- This layer spreads the pull of a powered leg brace over the left half of a child's soft waist belt.
- Datum: midway between the hip joints, straight above their axis, at the belt's middle height; x rearward, y to the child's right, z up.
- Inside it lies a foam pad with its outer face at y = -91 on the side, x = -92 in front and x = 64 at the back; corner radii 62 in front and 30 behind.
- A leg rail bolts on outside with four M3 screws at x = -21 and 30, z = ±14.
- A back box bolts on with two M3 screws at y = -47.5, z = -16 and 26.
- 50 mm webbing is sewn on in front. It starts 11 deg round the front corner.
- A matching right half begins at the middle of the back.
- The rail brings 4.4 N m in the plane of the side, and short blows of 20 N m. It must also be able to tilt 15 deg outward and inward, at every step.
- 50 a year.

Two demands pull apart here: hold six screws firmly, yet let the leg tilt 15 deg at each step. Polypropylene sheet bears repeated flexing, so 1.5 mm of it is meant to do both without a hinge; the flex is to be tested. It is cut flat and heat formed to the pad's contour.

The strip is 50 mm high in front, to match the webbing. Towards the back its top rises by 12 mm, to z = 37; at 25 it would miss the box's upper screw at z = 26. In front it runs 42 deg round the corner, which leaves about 34 mm under the webbing for stitching. At the back it stops 0.5 mm short of the middle.

The rail's screws stand 29 mm from their centre, so 4.4 N m puts 38 N on each, or 8 MPa on a 3 mm screw's bearing area. A 20 N m blow would give 38 MPa, enough to mark the holes if clamping took no share. That needs a test.

The part in build123d (millimetres):

```python
"""Left stiffener."""

import math
from build123d import *

LEFT, RIGHT = 1, -1                         # the wearer's side: the left one lies at negative y
WEB_T = 1.5
BELT_Y, BELT_FRONT, BELT_BACK, FRONT_R, BACK_R = 91, -92, 64, 62, 30    # the pad's outer face
WEBBING_H = 50
RISE = 12
RAMP = (11, 31)
RAMP_R = 10
BELT_LAP = 7.2
STIFFENER_LAP = (11, 42)                    # degrees round the front corner, from the rail's end on, that lie under the webbing
BELT_HOLE_D = 3.2
RAIL_SCREWS = [(x, z) for x in (-21, 30) for z in (-14, 14)]
BOX_SCREWS = [(y, z) for y in (-47.5, 47.5) for z in (-16, 26)]                 # from the belt's middle


def polar(radius, angle, centre=(0, 0)):
    return centre[0] + radius * math.cos(math.radians(angle)), centre[1] + radius * math.sin(math.radians(angle))


def bearing_to(a, b):
    return math.degrees(math.atan2(b[1] - a[1], b[0] - a[0]))


def outline(points, radii=(), plane=Plane.XY):
    """A polygon with some corners rounded: radii lists (index of the corner, radius)."""
    with BuildSketch(plane) as sketch:
        Polygon(*points, align=None)
        for i, radius in radii:
            fillet(sketch.vertices().sort_by_distance((*points[i], 0))[0], radius)
    return sketch.sketch


def route(pulleys):
    """The way of a band round (x, y, radius) pulleys, left turns positive, ends with radius 0.
    Gives its straights as (start, end, heading) and the turn in degrees that follows each but the last."""
    runs = []
    for (*a, ra), (*b, rb) in zip(pulleys, pulleys[1:]):
        heading = bearing_to(a, b) - math.degrees(math.asin((rb - ra) / math.dist(a, b)))
        runs.append((polar(ra, heading - 90, a), polar(rb, heading - 90, b), heading))
    turns = [math.copysign((math.copysign(1, r) * (b[2] - a[2])) % 360, r) for a, b, (*_, r) in zip(runs, runs[1:], pulleys[1:])]
    return runs, turns


def band(pulleys, thickness, plane=Plane.XY):
    """The section of a strip whose middle follows route(pulleys)."""
    runs, turns = route(pulleys)
    with BuildSketch(plane) as sketch:
        with BuildLine():
            for side in (thickness / 2, -thickness / 2):
                for start, end, heading in runs:
                    Line(polar(side, heading + 90, start), polar(side, heading + 90, end))
                for (*centre, radius), (*_, heading), turn in zip(pulleys[1:], runs, turns):
                    ThreePointArc(*[polar(radius - side, heading - 90 + turn * k, centre) for k in (0, 0.5, 1)])
            for point, heading in ((runs[0][0], runs[0][2]), (runs[-1][1], runs[-1][2])):
                Line(polar(thickness / 2, heading + 90, point), polar(thickness / 2, heading - 90, point))
        make_face()
    return sketch.sketch


FRONT_RADII = [FRONT_R, FRONT_R - BELT_LAP]
FRONT_CORNERS = [(BELT_FRONT + FRONT_R, side * (BELT_Y - radius)) for side, radius in zip((-1, 1), FRONT_RADII)]
BACK_CORNERS = [(BELT_BACK - BACK_R, side * (BELT_Y - BACK_R)) for side in (-1, 1)]


def on_corner(hand, out, angle):
    """The end of a layer, this many degrees round a front corner from the hip."""
    k = hand == RIGHT
    return (*polar(FRONT_RADII[k] + out + 0.05, -hand * (90 + angle), FRONT_CORNERS[k]), 0)


def stiffener_way(hand, out=WEB_T / 2):
    """From under the webbing, which is box-stitched to it, round one hip to the middle of the back."""
    k = hand == RIGHT
    way = [on_corner(hand, out, STIFFENER_LAP[1]), (*FRONT_CORNERS[k], FRONT_RADII[k] + out), (*BACK_CORNERS[k], BACK_R + out), (BELT_BACK + out, -hand * 0.5, 0)]
    return way[::hand]


def under_edge(height):
    """All that lies under an edge of the belt that rises towards the back."""
    with BuildPart() as part:
        extrude(outline([(-120, height), (RAMP[0], height), (RAMP[1], height + RISE), (120, height + RISE), (120, -80), (-120, -80)],
                        [(1, RAMP_R), (2, RAMP_R)], Plane.XZ), 120, both=True)
    return part.part


def belt_layer(way, thickness, height):
    with BuildPart() as part:
        extrude(band(way, thickness, Plane.XY.offset(-height / 2)), height + 2 * RISE, dir=(0, 0, 1))
        add(under_edge(height / 2), mode=Mode.INTERSECT)
    return part.part


def belt_screws():
    """Where the screws of the rails and of the box pass the belt: on the stiffener's inner face, z towards the wearer."""
    rails = [Plane((x, side * BELT_Y, z), z_dir=(0, -side, 0)).location for side in (-1, 1) for x, z in RAIL_SCREWS]
    return rails + [Plane((BELT_BACK, y, z), z_dir=(-1, 0, 0)).location for y, z in BOX_SCREWS]


hand = LEFT

with BuildPart() as part:
    add(belt_layer(stiffener_way(hand), WEB_T, WEBBING_H))
    with Locations(*belt_screws()):
        Cylinder(BELT_HOLE_D / 2, 2 * WEB_T + 2, mode=Mode.SUBTRACT)

result = part.part
```
